Fitters must be able to pull a wrist motor out of a robot's gearbox without opening it, with this pinion still on the shaft. All lengths are from the motor's flange face.

The shaft is Ø14, from a shoulder at 5 mm to its end at 40 mm, with a 5 × 5 × 25 key and an M6 thread in the end; the screw's washer is Ø17. The pinion drives a gear of 75 teeth, module 1.5, 20° pressure angle, between 37 and 49 mm, on a shaft 81 mm away. Two other gears turn about that same axis: one of Ø108 between 23 and 35 mm, and one of Ø123 from 51 mm on. The motor's opening is Ø64.

Peak torque is 5.6 N m both ways, and speed up to 3,500 rpm, in grease. Yearly need: 300.

The centre distance gives 108 teeth in all, so the pinion has 33. Its tip radius is 26.25 mm. The Ø108 gear leaves 81 − 54 = 27 mm, so the pinion slides out past it with 0.75 mm to spare, and through the Ø64 opening as well.

The teeth stand from 36 to 50 mm: 1 mm wider than the mating gear at each side, and 1 mm short of the Ø123 gear. A slim Ø26 hub bridges the distance from the motor's shoulder and stays clear of the gear beside it.

The shaft ends at 40 mm, so most of the tooth width overhangs it. The long bore guides the pinion over 35 mm of shaft, and the end screw pulls it against the shoulder.

The tooth force is 5.6 / 0.02475 = 226 N, or about 35 MPa of bending. 16MnCr5, hobbed, case-hardened and ground, is chosen for wear and quiet running at 3,500 rpm.

The model, in build123d:

```python
"""Bend pinion."""

import math
from functools import cache
from typing import NamedTuple
from build123d import *

PITCH = {3: 0.5, 4: 0.7, 5: 0.8, 6: 1, 8: 1.25, 10: 1.5, 12: 1.75, 16: 2, 20: 2.5}
CLEAR = {3: 3.4, 4: 4.5, 5: 5.5, 6: 6.6, 8: 9, 10: 11, 12: 13.5, 16: 17.5, 20: 22}
COUNTERBORE = {4: 8, 5: 10, 6: 11, 8: 15, 10: 18, 12: 20}
KEY = {4: (4, 2.5, 1.8), 5: (5, 3, 2.3), 6: (6, 3.5, 2.8), 8: (7, 4, 3.3), 10: (8, 5, 3.3)}  # DIN 6885, by width: height, depth in shaft, depth in hub
LEAD = 0.5  # lead-in chamfer
ROOT_FILLET = 0.8  # at the corners given to turned() as roots; this pinion gives none
POINT, REAM_POINT = (math.tan(math.radians(90 - angle / 2)) for angle in (140, 118))  # a drill's point, per radius; of the one before a reamer
UP, DOWN, REAR, FRONT, FAR, NEAR = (Vector(*v) for v in ((0, 0, 1), (0, 0, -1), (1, 0, 0), (-1, 0, 0), (0, 1, 0), (0, -1, 0)))


class Holes(NamedTuple):
    spots: list
    out: Vector
    d: float
    depth: float
    kind: str = "drill"  # drill, tap or ream
    blind: bool = False
    sink: tuple = ()  # counterbore: diameter, depth; a depth of 0 is a countersink

    def point(self):
        return REAM_POINT if self.kind == "ream" else POINT

    def cutters(self):
        r = self.d / 2
        core = r - PITCH[self.d] / 2 if self.kind == "tap" else r - 0.1 * (self.kind == "ream")
        tip = self.depth + (2.5 * PITCH[self.d] if self.kind == "tap" else 1.5 * (self.kind == "ream"))
        mouth = [(0, 1), (r, 1)]
        if self.sink:
            wide, deep = self.sink[0] / 2, self.sink[1]
            mouth = [(0, 1), (wide, 1), (wide, -deep), (r, -deep or r - wide)]
        end = [(r, -self.depth), (core, -self.depth), (core, -tip), (0, -tip - core * self.point())] if self.blind else [(r, -self.depth - 1), (0, -self.depth - 1)]
        hole = lathe_solid(list(dict.fromkeys(mouth + end)))
        return [facing(p, self.out) * hole for p in self.spots]

    def heads(self, lift=0):
        """Where screw heads bear: on the counterbore's floor, or lift above the mouth."""
        return [facing(Vector(p) + self.out * (lift or -(self.sink or (0, 0))[1]), self.out) for p in self.spots]


class Keyway(NamedTuple):
    """A closed keyway on the +x side of a shaft along z."""
    shaft: float
    z: float
    w: int
    length: float

    def place(self):
        return facing((self.shaft / 2 - KEY[self.w][1], 0, self.z), REAR, UP)

    def cutters(self):
        return [self.place() * key(self.w, self.length)]


class HubKeyway(NamedTuple):
    bore: float
    w: int
    z0: float
    z1: float

    def cutters(self):
        return [block(0, self.bore / 2 + KEY[self.w][2], -self.w / 2, self.w / 2, self.z0, self.z1)]


def tapped(spots, out, d, depth, blind=True):
    return Holes(spots, out, d, depth, "tap", blind)


def clear(spots, out, m, depth, sunk=0):
    return Holes(spots, out, CLEAR[m], depth, sink=(COUNTERBORE[m], sunk) if sunk else ())


def machine(features):
    add([cutter for feature in features for cutter in feature.cutters()], mode=Mode.SUBTRACT)


def polar(r, angle):
    return r * math.cos(math.radians(angle)), r * math.sin(math.radians(angle))


def facing(at, z, x=None):
    return Plane(origin=at, z_dir=z, x_dir=x or (FAR if abs(Vector(z).X) > 0.9 else REAR)).location


def ring(centre, axis, r, n, start=0, step=None):
    """n points round an axis, counted from x (from y, round the x axis)."""
    u, v = (FAR, UP) if axis.X else (REAR, UP) if axis.Y else (REAR, FAR)
    return [Vector(centre) + u * a + v * b for a, b in (polar(r, start + k * (step or 360 / n)) for k in range(n))]


def circle_of(z, r, n, start=0):
    return ring((0, 0, z), UP, r, n, start)


def block(x0, x1, y0, y1, z0, z1):
    return Solid.make_box(abs(x1 - x0), abs(y1 - y0), abs(z1 - z0), Plane(origin=(min(x0, x1), min(y0, y1), min(z0, z1))))


def lathe_solid(outline):
    return Solid.revolve(Face(Wire.make_polygon([(r, 0, z) for r, z in outline])), 360, Axis.Z)


def eased(outline, lead=LEAD):
    """An (r, z) outline, counter-clockwise, with its square outer corners chamfered."""
    points, out = [Vector(p) for p in outline], []
    for a, b, c in zip(points[-1:] + points, points, points[1:] + points[:1]):
        u, v = (b - a).normalized(), (c - b).normalized()
        square = b.X > 0 and u.cross(v).Z > 0.99 and min((b - a).length, (c - b).length) > 2.5 * lead
        out += [b - u * lead, b + v * lead] if square else [b]
    return [(round(p.X, 3), round(p.Y, 3)) for p in out]


def steps(outside, inside=(), lead=LEAD):
    """The outline of a turned piece from its outer and inner steps, each (diameter, from, to) with z rising."""
    bore = [(d / 2, z) for d, *ends in inside or [(0, outside[0][1], outside[-1][2])] for z in ends]
    return eased(list(dict.fromkeys([(d / 2, z) for d, *ends in outside for z in ends] + bore[::-1])), lead)


def turned(outline, features=(), roots=(), root_r=ROOT_FILLET):
    """roots are the inner corners (r, z) of loaded shoulders, which are rounded."""
    with BuildPart() as piece:
        with BuildSketch(Plane.XZ) as section:
            Polygon(*outline, align=None)
            for root in roots:
                fillet(section.vertices().sort_by_distance(root)[0], root_r)
        revolve(axis=Axis.Z)
        if features:
            machine(features)
    return piece.part


PRESSURE = math.radians(20)
BACKLASH = 0.05


def half_tooth(module, teeth, r, backlash):
    """Half the angle that an involute tooth fills at radius r."""
    flank = math.acos(min(1, module * teeth / 2 * math.cos(PRESSURE) / r))
    return (math.pi * module / 2 - backlash) / (module * teeth) + math.tan(PRESSURE) - PRESSURE - math.tan(flank) + flank


def spur_gear(outline, module, teeth, z0, z1, features):
    pitch_r = module * teeth / 2
    root, form = pitch_r - 1.25 * module, pitch_r - 0.85 * module
    flank = [(r, half_tooth(module, teeth, r, BACKLASH)) for r in (form, pitch_r, pitch_r + module)]
    foot = (root, min(flank[0][1] + 0.22 * module / root, 0.9 * math.pi / teeth))

    def at(k, side, r, angle):
        return Vector(*polar(r, 360 * k / teeth + side * math.degrees(angle)), z0)

    edges = []
    for k in range(teeth):
        left, right = ([at(k, side, *p) for p in flank] for side in (-1, 1))
        edges += [Edge.make_line(at(k, -1, *foot), left[0]), Edge.make_three_point_arc(*left), Edge.make_line(left[-1], right[-1]), Edge.make_three_point_arc(*right[::-1]),
                  Edge.make_line(right[0], at(k, 1, *foot)), Edge.make_line(at(k, 1, *foot), at(k + 1, -1, *foot))]
    with BuildPart() as gear:
        add(turned(outline))
        extrude(Face(Wire.make_circle(pitch_r + 2 * module, Plane.XY.offset(z0)), [Wire(edges)]), z1 - z0, dir=UP, mode=Mode.SUBTRACT)
        machine(features)
    return gear.part


@cache
def key(w, length):
    with BuildPart() as piece:
        with BuildSketch():
            SlotOverall(length, w)
        extrude(amount=KEY[w][0])
    return piece.solid()


class Servo(NamedTuple):
    side: float
    flange_t: float
    length: float
    cap_d: float
    cap_l: float
    pilot: float
    bolt_r: float
    bolt: int
    shaft: float
    shoulder: float
    reach: float
    keyway: tuple  # width, length
    end_screw: int
    sockets: tuple  # power, encoder: they differ, so that no plug fits the wrong one

    def bolts(self):
        return clear(circle_of(-self.flange_t, self.bolt_r, 4, 45), DOWN, self.bolt, self.flange_t)

    def key(self):
        return Keyway(self.shaft, self.shoulder + self.keyway[1] / 2 + 3, *self.keyway)

    def end_hole(self):
        return tapped([(0, 0, self.reach)], UP, self.end_screw, 2.5 * self.end_screw)

    def room(self):
        """Rotor, brake and encoder, each as diameter, from, to"""
        brake = 8 - self.length
        return [(0.5 * self.side, brake + 34, -self.flange_t - 8), (0.62 * self.side, brake, brake + 28), (0.62 * self.cap_d, -self.length - 28, -self.length - 6)]


WRIST_MOTOR = Servo(86, 10, 160, 88, 68, 70, 50, 6, 14, 5, 40, (5, 25), 6, (17, 14))
WRIST_MODULE = 1.5
PAIR_TEETH = 108
WRIST_TEETH = (80, 75, 70)  # roll, bend and twist gear: stepped, so that each pinion passes the gears between its own and the motor
WRIST_PINION_TEETH = [PAIR_TEETH - teeth for teeth in WRIST_TEETH]
PINION_W, PINION_FROM = 14, (50, 36, 22)  # from the motors' faces
PINION_ENDS = [max(z + PINION_W, WRIST_MOTOR.reach + 1) for z in PINION_FROM]


def wrist_pinion(k):
    """Blank, module, teeth, their two ends and the keyway of the roll (0), bend (1) or twist (2) pinion."""
    start, z0, z1, end = WRIST_MOTOR.shoulder, PINION_FROM[k], PINION_FROM[k] + PINION_W, PINION_ENDS[k]
    blank = steps([(26, start, z0), (WRIST_MODULE * (WRIST_PINION_TEETH[k] + 2), z0, z1), *[(26, z1, end)] * (end > z1)], [(WRIST_MOTOR.shaft, start, end)])
    return blank, WRIST_MODULE, WRIST_PINION_TEETH[k], z0, z1, [HubKeyway(WRIST_MOTOR.shaft, 5, start, end)]


result = spur_gear(*wrist_pinion(1))
```
